- Needed: 3,000 a year of the upper deck that carries a quadcopter's battery.
- Datum: craft's centre, x forward, y left, z from this deck's underside.
- It sits on eight M3 pillars at x = −78.3, −26.2, 26.2 and 68.5, y = ±15.5.
- The battery is centred at x = −8 and presses down with 19 N. Straps 16 mm wide hold it, and another holds an action camera ahead of it.
- Propellers of 127 mm turn level with the deck about (±69.2, ±85.5). Keep 2 mm clear.
- Two upright 1.5 mm camera plates at y = ±14.75 each locate in this deck with 5 mm tabs at x = 35.6 and 59.
- A 14 mm camera lens, pivoting at x = 48.8, z = −14.85, must look up 50 degrees past the deck.
- Cable ties hold an antenna at the tail.

The propeller discs come within 22.0 mm of the centre line. A width of 38 mm leaves 3.0 mm to the blades and still covers the pillars.

Carbon-epoxy sheet of 2 mm carries the battery. Between pillars 52.4 mm apart, 19 N gives at most 249 N mm. Beside the front battery window and the strap slots 14 mm of width remains, so stress is 249 / 9.3 = 27 MPa.

Four 20 × 2.5 mm slots take the battery straps, and a cross slot 19 mm wide takes the action camera's. A small hole and a pip on each edge mark the battery's middle.

The nose is notched back to x = 51, 22.5 mm wide. At 50 degrees the lens clears the notch's edge by about 1 mm.

The tab slots are 0.2 mm larger than the tabs each way, with 1.6 mm round reliefs at their ends, because a router cannot cut square corners. Routing makes the whole plate from flat sheet.

The part in FreeCAD (millimetres):

```python
"""Top plate."""

import math

import FreeCAD as App
import Part
from FreeCAD import Vector

TOP_T = 2
SIDE_T = 1.5  # thickness of the camera plates
SCREW_HOLE = 3.2
STANDOFF_X = (-78.3, -26.2, 26.2, 68.5)
STANDOFF_Y = 15.5
BAY_W = 28  # between the camera plates: the standard 28 mm mounting width of full-size FPV cameras
DECK_END = 4  # beyond the end standoffs
TAIL_X = STANDOFF_X[0] - DECK_END
MARK_D = 2
WINDOW_R = 1.5
TIE_L, TIE_W = 5, 2  # slots for cable ties
RELIEF_D = 1.6  # dog-bone reliefs at the ends of the tab slots
TAB_PLAY = 0.2  # of each tab in its slot, until the top plate is screwed down: covers the sheet's thickness tolerance
TOP_W, TOP_R = 38, 3.5  # level with the propellers, 3 mm from the tips of 5 inch blades
TOP_NOSE_X = STANDOFF_X[-1] + DECK_END
BALANCE_X = -8  # the battery's middle, marked by a hole and a pip on each edge
PIP_R, PIP_H = 2, 1.2
BATTERY_WINDOW_PITCH = 30
TOP_WINDOWS = [  # centre, length, width, corner radius
    (-51.8, 12, 23, 3),
    (BALANCE_X - BATTERY_WINDOW_PITCH / 2, 16, 19, WINDOW_R),
    (BALANCE_X + BATTERY_WINDOW_PITCH / 2, 16, 19, WINDOW_R),
    (27, 3, 19, 1),
    (42, 9, 20, 2)]
STRAP_X, STRAP_Y, STRAP_L, STRAP_W = (-40.3, 0), 14.5, 20, 2.5
TOP_TIE = (-67.2, 6.3)
TAIL_NOTCH_X, TAIL_NOTCH_W = -72.3, 14
NOSE_NOTCH_X, NOSE_NOTCH_W = 51, 22.5
NOTCH_R = 5
SIDE_Y = (BAY_W + SIDE_T) / 2
TAB_X, TAB_L = (35.6, 59), 5


def pair(x, y):
    return [(x, y), (x, -y)]


def mirrored(half):
    """A closed list of corners from those on the +y side."""
    return half + [(x, -y, r) for x, y, r in reversed(half) if y]


def line(a, b):
    return Part.LineSegment(a, b).toShape()


def arc(a, b, c):
    return Part.Arc(a, b, c).toShape()


def prism(edges):
    """The area within the edges, through the plate's thickness."""
    return Part.Face(Part.Wire(edges)).extrude(Vector(0, 0, TOP_T))


def outline(corners):
    """Edges through corners (x, y, radius), each rounded by its radius."""
    points = [Vector(x, y, 0) for x, y, _ in corners]
    arcs = []
    for i, (_, _, r) in enumerate(corners):
        p = points[i]
        before = (points[i - 1] - p).normalize()
        after = (points[(i + 1) % len(points)] - p).normalize()
        half_angle = before.getAngle(after) / 2
        reach = r / math.tan(half_angle)
        middle = (before + after).normalize() * (r / math.sin(half_angle) - r)
        arcs.append((p + before * reach, p + middle, p + after * reach))
    edges = []
    for i, (start, middle, end) in enumerate(arcs):
        edges.append(arc(start, middle, end))
        following = arcs[(i + 1) % len(arcs)][0]
        if end.distanceToPoint(following) > 1e-6:  # the arcs of a pip touch
            edges.append(line(end, following))
    return edges


def slot(x, y, length, width):
    """A slot along x, of this overall length."""
    r = width / 2
    s = length / 2 - r
    a, b = Vector(x - s, y - r, 0), Vector(x + s, y - r, 0)
    c, d = Vector(x + s, y + r, 0), Vector(x - s, y + r, 0)
    return prism([
        line(a, b), arc(b, Vector(x + s + r, y, 0), c),
        line(c, d), arc(d, Vector(x - s - r, y, 0), a)])


def tab_slot(x, y):
    """A slot along x with a dog-bone relief at each corner."""
    r, s, h = RELIEF_D / 2, relief_pitch / 2, SLOT_W / 2

    def at(dx, dy):
        return Vector(x + dx, y + dy, 0)

    return prism([
        line(at(-s + r, h), at(s - r, h)),
        arc(at(s - r, h), at(s, h + r), at(s + r, h)),
        line(at(s + r, h), at(s + r, -h)),
        arc(at(s + r, -h), at(s, -h - r), at(s - r, -h)),
        line(at(s - r, -h), at(-s + r, -h)),
        arc(at(-s + r, -h), at(-s, -h - r), at(-s - r, -h)),
        line(at(-s - r, -h), at(-s - r, h)),
        arc(at(-s - r, h), at(-s, h + r), at(-s + r, h))])


STANDOFFS = [place for x in STANDOFF_X for place in pair(x, STANDOFF_Y)]
SLOT_W = SIDE_T + TAB_PLAY

# each pip is three rounded corners, whose arcs run into each other
pip_angle = math.acos(1 - PIP_H / (2 * PIP_R))
pip_x = 2 * PIP_R * math.sin(pip_angle) - PIP_R * math.tan(pip_angle / 2)
pip_y = TOP_W / 2 + PIP_H - PIP_R + PIP_R / math.cos(pip_angle)

corners = mirrored([
    (TAIL_NOTCH_X, TAIL_NOTCH_W / 2, NOTCH_R), (TAIL_X, TAIL_NOTCH_W / 2, TOP_R), (TAIL_X, TOP_W / 2, TOP_R),
    (BALANCE_X - pip_x, TOP_W / 2, PIP_R), (BALANCE_X, pip_y, PIP_R), (BALANCE_X + pip_x, TOP_W / 2, PIP_R),
    (TOP_NOSE_X, TOP_W / 2, TOP_R), (TOP_NOSE_X, NOSE_NOTCH_W / 2, TOP_R), (NOSE_NOTCH_X, NOSE_NOTCH_W / 2, NOTCH_R)])
tabs = [place for x in TAB_X for place in pair(x, SIDE_Y)]
relief_pitch = TAB_L + TAB_PLAY - RELIEF_D
plate = prism(outline(corners))

# windows, battery strap slots, tie slots
cuts = [
    prism(outline(mirrored([(x - length / 2, width / 2, r), (x + length / 2, width / 2, r)])))
    for x, length, width, r in TOP_WINDOWS]
cuts += [slot(x, y, STRAP_L, STRAP_W) for strap_x in STRAP_X for x, y in pair(strap_x, STRAP_Y)]
cuts += [slot(x, y, TIE_L, TIE_W) for x, y in pair(*TOP_TIE)]

# dog-bone slots for the side plates' tabs
cuts += [tab_slot(x, y) for x, y in tabs]

cuts += [Part.makeCylinder(SCREW_HOLE / 2, TOP_T, Vector(x, y, 0)) for x, y in STANDOFFS]
cuts.append(Part.makeCylinder(MARK_D / 2, TOP_T, Vector(BALANCE_X, 0, 0)))

result = plate.cut(cuts)
Part.show(result)
```
